- Forms the rear mouth through which a welding torch cable, up to 36 mm thick, enters a robot's elbow. It also holds the shaft seal round a turning guide tube.
- Datum: the outer face of the elbow's 3 mm rear cover, on the tube's axis.
- The cover has a 46 mm hole, and four 4.5 mm holes on a 66 mm circle. M4 screws come through from inside and stand 7 mm proud.
- The tube is 42 mm outside and 40 inside, ends 9 mm outside the datum, and turns 150° either way.
- Seal: 42 × 55 × 7 mm, beginning 0.5 mm outside the datum.
- The cable slides and bends at the mouth. Spatter and dust must stay out of the belt case behind the cover.
- 300 a year.

Everything here is round about one axis, so I turn it from hollow 6061 bar, then drill and tap the four holes in a jig and anodise it.

From the cover side it steps inward. A 55 mm seat, 7.5 mm deep, takes the seal, and the cover's smaller hole keeps the seal from coming out. Next comes a 44 mm recess, which gives the turning tube 1 mm all round and 1 mm at its end. The last step is a 40 mm bore, level with the tube's inside, so the cable meets no ledge. Its outer edge has a 3 mm radius that runs smoothly into the bore and the outer face, since the cable bends over it. A plain 3 mm chamfer would have two corners of 135°, and they would chafe the sliding cable.

The flange is 76 mm across and 14 mm thick. The M4 threads are 9 mm deep and their drilled holes 11, so 3 mm stays closed outside. They have 3.5 mm of wall toward the seal and 3 mm toward the rim.

CAD program (CadQuery, mm):

```python
"""Guide flange. The cover's outer face, the brief's datum, lies at z = 97, and the outside is toward -z."""

import math
import cadquery as cq

LEAD = 0.5  # lead-in chamfer, and the break on open milled edges
PITCH = {3: 0.5, 4: 0.7, 5: 0.8, 6: 1, 8: 1.25, 10: 1.5, 12: 1.75, 16: 2}
COVER_SHEET = 3
COLLAR_BACK = 100
GUIDE_D, GUIDE_BORE, GUIDE_ENDS, GUIDE_FLANGE = 42, 40, (88, 345), (76, 14)  # the tube's outside, inside and ends; this flange's diameter and thickness
GUIDE_SEAL = (GUIDE_D, 55, 7)  # bore, outer, width
GUIDE_BOLTS = (4, 10, COVER_SHEET)  # thread, length, grip


def guide_flange_body():
    """The torch cable's mouth on the rear cover; it holds the seal in which the guide tube turns."""
    (outer, thick), seal, clear, bore, face = GUIDE_FLANGE, GUIDE_SEAL[1] / 2, GUIDE_D / 2 + 1, GUIDE_BORE / 2, COLLAR_BACK - COVER_SHEET
    seat, floor = face - GUIDE_SEAL[2] - 0.5, GUIDE_ENDS[0] - 1
    r, front = outer / 2, face - thick
    return (
        cq.Workplane("XZ")
        .moveTo(bore + 3, front)
        .lineTo(r - 1, front)
        .lineTo(r, front + 1)
        .lineTo(r, face - LEAD)
        .lineTo(r - LEAD, face)
        .lineTo(seal + LEAD, face)
        .lineTo(seal, face - LEAD)
        .lineTo(seal, seat)
        .lineTo(clear, seat)
        .lineTo(clear, floor)
        .lineTo(bore, floor)
        .lineTo(bore, front + 3)
        .tangentArcPoint((bore + 3, front), relative=False)  # rounded, not chamfered: the cable slides and bends over this edge
        .close()
        .revolve(360, (0, 0), (0, 1))
    )


m, length, grip = GUIDE_BOLTS
depth = math.ceil(length - grip + 2 * PITCH[m])
drilled = depth + math.ceil(2 * PITCH[m])  # depth of a tapped hole's core

flange = guide_flange_body()
for d, deep in [(m, depth), (m - PITCH[m], drilled)]:
    holes = (
        cq.Workplane("XY", origin=(0, 0, COLLAR_BACK - COVER_SHEET))
        .polarArray(66 / 2, 45, 360, 4)
        .circle(d / 2)
        .extrude(-deep)
    )
    flange = flange.cut(holes)

result = flange
```
